Inside a robot's base, a wire harness about 12 mm thick rises on the turning axis and is twisted by ±170°. It has to be tied at its lower end, well below the plate it passes through, so that the twist spreads over a long free length.

Take the underside of that plate as the datum. It offers two M3 threads, 12 mm apart. At the tie, the harness's centre lies 19.5 mm in front of the line through both threads and midway between them. The tie belongs 60 mm from the plate. A motor's flat side stands 18 mm to one side of the harness's centre at the tie. The turning axis lies 6 mm nearer to the motor and 1 mm further in front. There the harness passes the plate through a 29 mm hole, and a plastic tube that turns in this hole ends 0.5 mm above the plate's underside. Reckon with a pull of 10 N at the tie in any direction. The tie is an ordinary cable tie, and wires must not slip out along it. The room is dry but may see grease. 2,000 a year.

Two screws and one tie point, 60 mm apart in height, ask for no more than an angle of sheet steel. It is laser cut from 1.5 mm DC01, bent once, tumbled and zinc plated.

The foot is 17 mm long and 22 wide, with two 3.4 mm holes. The tongue's face stands 13.5 mm from the holes, so a 12 mm harness lying against it has its centre at 19.5. At 11 mm to each side, the bracket stays clear of the motor at 18. The foot reaches over the edge of the plate's hole, but it lies flat and so stays 0.5 mm clear of the turning tube.

The tongue keeps its full width up to 48 mm. There 10 N at the tie bends it hardest at the root: 10 x 60 / (22 x 1.5² / 6) = 73 MPa, which mild steel bears.

Toward the tie it narrows to a waist 7 mm wide and 8 high. Beyond that an 11 mm head stops the tie from sliding off. The tip is 68 mm from the plate.

Edges left sharp by the laser would wear the tie and the twisting wires. So the outline's corners are cut with a radius of 1 mm, and the bent bracket is tumbled until all edges are rounded by at least 0.3 mm. Only then is it plated.

The part in build123d (millimetres):

```python
"""Long cable bracket, drawn upside down: z = 0 is the plate's underside, and z points down from it to the tie."""

from collections import namedtuple
from math import acos, atan2, cos, degrees, hypot, pi, radians, sin, tan
from build123d import *

MIDDLE = (0, 0)
LEAST_R = 2
PITCH = {2.5: 0.45, 3: 0.5, 4: 0.7, 5: 0.8, 6: 1, 8: 1.25, 10: 1.5}
CLEAR = {2.5: 2.9, 3: 3.4, 4: 4.5, 5: 5.5, 6: 6.6, 8: 9, 10: 11}
LEAD_IN = 0.5
BRACKET_THICK, BRACKET_WIDE, BRACKET_FOOT, BRACKET_TIP = 1.5, 22, 17, 8
BRACKET_TIE = {"Cable bracket": 22, "Long cable bracket": 60}  # from the plate to the tie; the long one, made here, gives the wires a free length on the turning axis
BRACKET_HOLES = [(-12, -6), (-12, 6)]
CORNER_R, EDGE_R = 1, 0.3  # cut at the outline's corners; tumbled on all edges before plating, to spare the tie and the wires


def polar(r, angle, centre=MIDDLE):
    return centre[0] + r * cos(radians(angle)), centre[1] + r * sin(radians(angle))


def point(axis, level, spot):
    """The point at a level along an axis; the spot holds the other two coordinates in the order x, y, z."""
    u, v = spot
    return Vector({"X": (level, u, v), "Y": (u, level, v), "Z": (u, v, level)}[axis])


def tangents(circles):
    """Direction of the outward normal on each straight run of a band round the circles, counter-clockwise."""
    return [atan2(b[1] - a[1], b[0] - a[0]) - acos((a[2] - b[2]) / hypot(b[0] - a[0], b[1] - a[1]))
            for a, b in zip(circles, circles[1:] + circles[:1])]


def band(circles, inset=0.0, axis="Z", level=0.0):
    """The outline of lines and arcs round circles (u, v, radius); a negative radius is a hollow corner."""
    normals, arcs = tangents(circles), []

    def rim(circle, angle):
        u, v, r = circle
        return point(axis, level, (u + (r - inset) * cos(angle), v + (r - inset) * sin(angle)))

    for k, circle in enumerate(circles):
        before, after = normals[k - 1], normals[k]
        turn = (after - before) % (2 * pi) - (2 * pi if circle[2] < 0 else 0)
        more = max(inset + LEAST_R - circle[2], 0) if circle[2] > LEAST_R else 0
        circle = (*polar(-more / cos(turn / 2), degrees(before + turn / 2), circle), circle[2] + more)
        arcs.append(Edge.make_three_point_arc(rim(circle, before), rim(circle, before + turn / 2), rim(circle, after)))
    return Wire([edge for a, b in zip(arcs, arcs[1:] + arcs[:1]) for edge in (a, Edge.make_line(a @ 1, b @ 0))])


def slab(axis, circles, *levels):
    """A solid along an axis through levels, each a coordinate or (coordinate, inset of the outline)."""
    levels = [level if isinstance(level, tuple) else (level, 0) for level in levels]
    return Solid.make_loft([band(circles, inset, axis, level) for level, inset in levels], ruled=True)


def spun(profile, axis="Z", spot=MIDDLE, soften=0):
    """A profile of (radius, level) revolved about an axis; its corners between the first and the last can be softened by a radius."""
    corners = [point(axis, level, (spot[0] - r, spot[1])) for r, level in profile]
    section = Face(Wire.make_polygon(corners))
    if soften:
        section = section.fillet_2d(soften, [section.vertices().sort_by_distance(corner)[0] for corner in corners[1:-1]])
    return Solid.revolve(section, 360, Axis(point(axis, 0, spot), point(axis, 1, MIDDLE)))


def sleeve(bore, d, start, end, axis="Z", spot=MIDDLE):
    return spun([(bore / 2, start), (d / 2, start), (d / 2, end), (bore / 2, end)], axis, spot)


def place(side, level, spot=MIDDLE):
    """A frame at a spot whose z points to a side such as "+Y"; its x runs along the spot's first coordinate."""
    way = point(side[1], 1 if side[0] == "+" else -1, MIDDLE)
    return Plane(point(side[1], level, spot), x_dir=point(side[1], 0, (1, 0)), z_dir=way).location


Cut = namedtuple("Cut", "kind side top floor d spots cored frame", defaults=([MIDDLE], 0, Location()))


def inward(side, level, depth):
    return level - depth if side[0] == "+" else level + depth


def drilled(side, top, depth, d, spots=(MIDDLE,)):
    return Cut("drill", side, top, inward(side, top, depth), d, spots)


def cutter(cut):
    """What one feature takes away, about z, downward from its top."""
    r, depth, tip = cut.d / 2, abs(cut.top - cut.floor), tan(radians(20))
    if cut.kind == "tap":
        core, more = r - PITCH[cut.d] / 2, 2 * PITCH[cut.d]
        profile = [(r, 0), (r, -depth), (core, -depth), (core, -depth - more), (0, -depth - more - core * tip)]
    else:
        profile = {"pocket": [(r, 0), (r, -depth), (0, -depth)],
                   "seat": [(r + LEAD_IN, 0), (r, -LEAD_IN), (r, -depth), (0, -depth)],
                   "drill": [(r, 0), (r, -depth), (0, -depth - r * tip)],
                   "ream": [(r, 0), (r, -depth), (r - 0.1, -depth), (r - 0.1, -depth - 1), (0, -depth - 1 - (r - 0.1) * tip)],
                   "sink": [(r, 0), (0, -depth)]}[cut.kind]
    return spun([(0, 0), *profile])


def machine(cuts):
    """Takes the features out of the part that is being built."""
    for cut in cuts:
        if cut.kind == "face":
            tools = [slab(cut.side[1], cut.spots, (cut.floor, -cut.d / 2), (cut.top, -cut.d / 2))]
        elif cut.kind == "rebate":
            outer, inner = (slab(cut.side[1], cut.spots, (cut.floor, inset), (cut.top, inset)) for inset in (-cut.d / 2, cut.d / 2))
            tools = [outer.cut(inner)]
        elif cut.kind == "wall":
            tools = [slab(cut.side[1], cut.spots, cut.floor, cut.top)]
        elif cut.kind == "slot":
            tools = [slab(cut.side[1], [(*spot, cut.d / 2) for spot in cut.spots], cut.floor, cut.top)]
        elif cut.kind in ("spigot", "groove"):
            tools = [sleeve(cut.d, cut.cored, cut.floor, cut.top, cut.side[1], *cut.spots)]
        else:
            tools = [place(cut.side, cut.top, spot) * cutter(cut) for spot in cut.spots]
        add([cut.frame * tool for tool in tools], mode=Mode.SUBTRACT)


def tongue(start, waist):
    """The bracket's outline from a level to its tip, with a waist for the tie."""
    side = [(start, BRACKET_WIDE / 2), (waist - 12, BRACKET_WIDE / 2), (waist - 4, 3.5), (waist + 4, 3.5), (waist + 5, 5.5), (waist + BRACKET_TIP, 5.5)]
    return [(u, -v) for u, v in side] + side[::-1]


name = "Long cable bracket"

t, high = BRACKET_THICK, BRACKET_TIE[name] + BRACKET_TIP
with BuildPart() as bracket:
    with BuildSketch(Plane.XZ) as bent:
        Polygon((-BRACKET_FOOT, 0), (t, 0), (t, high), (0, high), (0, t), (-BRACKET_FOOT, t), align=None)
        fillet(bent.vertices().sort_by_distance((0, t, 0))[0], t)
        fillet(bent.vertices().sort_by_distance((t, 0, 0))[0], 2 * t)
    extrude(amount=BRACKET_WIDE, both=True)
    with BuildSketch(Plane.ZY):
        Polygon(*tongue(-1, BRACKET_TIE[name]), align=None)
    extrude(amount=BRACKET_FOOT + 1, both=True, mode=Mode.INTERSECT)
    fillet(bracket.edges().filter_by(lambda edge: abs(edge.length - t) < 0.01), CORNER_R)  # the corners are the edges as long as the sheet is thick
    machine([drilled("+Z", t, t, CLEAR[3], BRACKET_HOLES)])
    fillet(bracket.edges().filter_by(GeomType.CIRCLE), EDGE_R)  # the holes' rims and the outline's arcs, with the straight edges that run on from them

result = bracket.part
```
